At the end of a robot's swinging flipper a small toothed pulley carries a cleated belt, and this hub joins the pulley to its bearings. From the pulley's inboard face, the pulley reaches to 25 mm; it has a 25 mm bore, a recess 36 mm wide and 3.5 mm deep at the inboard end and one 50 mm wide and 6 mm deep outboard. Two ball bearings, 10 x 19 x 5 mm, lie at 3 to 8 and 16 to 21 mm on a fixed axle. The belt's back runs at 68 mm diameter and must not slip off outboard, where a fixed block begins at 28 mm. The flipper's clutch limits the load across the flipper to 443 N. With four to a robot, 400 are made a year, for use in mud and water.

Turning suits a part that is round throughout, and 6061 is ample for 443 N, which falls almost midway between the bearings. The barrel is 25.08 mm for a press fit in the pulley's bore, with a circlip in the inboard recess as a second hold.

Inside, a land of 17 mm bore between the two seats keeps the bearings 8 mm apart, so each is pressed against a shoulder. Outboard the hub widens to a flange of 71 mm, 2.5 mm thick. It stands 1.5 mm above the belt's back and so stops the belt, and it ends 0.5 mm short of the fixed block. A cup, 46 mm wide and 6 mm deep, takes out metal that carries nothing.

The model, in CadQuery:

```python
"""Tip hub. z runs outboard, and the pulley's inboard face lies at z = 74."""

import cadquery as cq

CIRCLIP = {10: (9.6, 1, 13), 17: (16.2, 1, 21), 25: (23.9, 1.2, 28.6), 30: (28.6, 1.5, 33.6)}  # DIN 471: groove, thickness, outside
LEAD_IN = 0.4
TIGHT = 0.04
RING_FIT = 0.01
TIP_BEARING = (10, 19, 5)
FLIPPER_AT = 74
FLANGE_AT = 99
FLANGE_T = 2.5
TIP_D = 71
TIP_CUP = 46
TIP_CUP_DEPTH = 6
TIP_HUB = 25
TIP_BEARINGS_AT = (77, 90)
TIP_CLIP_AT = 77.5


face, seat_d, width = FLANGE_AT + FLANGE_T, TIP_BEARING[1] - RING_FIT, TIP_BEARING[2]
floor, inner, outer = face - TIP_CUP_DEPTH, TIP_BEARINGS_AT[0] + width, TIP_BEARINGS_AT[1]
groove, thick, _ = CIRCLIP[TIP_HUB]
groove_low = TIP_CLIP_AT - (thick + 0.1)
seat_r, hub_r, cup_r, tip_r = seat_d / 2, TIP_HUB / 2, TIP_CUP / 2, TIP_D / 2
boss_r = (TIP_CUP + 3) / 2

# Half the section, through points (radius, z)
section = [
    # inboard end
    (seat_r, FLIPPER_AT + LEAD_IN),
    (seat_r + LEAD_IN, FLIPPER_AT),
    (hub_r - LEAD_IN, FLIPPER_AT),
    (hub_r, FLIPPER_AT + LEAD_IN),
    # circlip groove
    (hub_r, groove_low),
    (groove / 2, groove_low),
    (groove / 2, TIP_CLIP_AT),
    (hub_r, TIP_CLIP_AT),
    # pulley seat
    (hub_r + TIGHT, TIP_CLIP_AT + 1),
    (hub_r + TIGHT, floor - 2),
    # outside of the cup, and the flange
    (boss_r - LEAD_IN, floor - 2),
    (boss_r, floor - 2 + LEAD_IN),
    (boss_r, FLANGE_AT),
    (tip_r, FLANGE_AT),
    (tip_r, face - LEAD_IN),
    (tip_r - LEAD_IN, face),
    # inside of the cup
    (cup_r + 1, face),
    (cup_r, face - 1),
    (cup_r, floor),
    # bearing seats, with the shoulder between them
    (seat_r + LEAD_IN, floor),
    (seat_r, floor - LEAD_IN),
    (seat_r, outer),
    (seat_r - 1, outer),
    (seat_r - 1, inner),
    (seat_r, inner),
]

hub = cq.Workplane("XZ").polyline(section).close().revolve(360, (0, 0, 0), (0, 1, 0))

result = hub
```
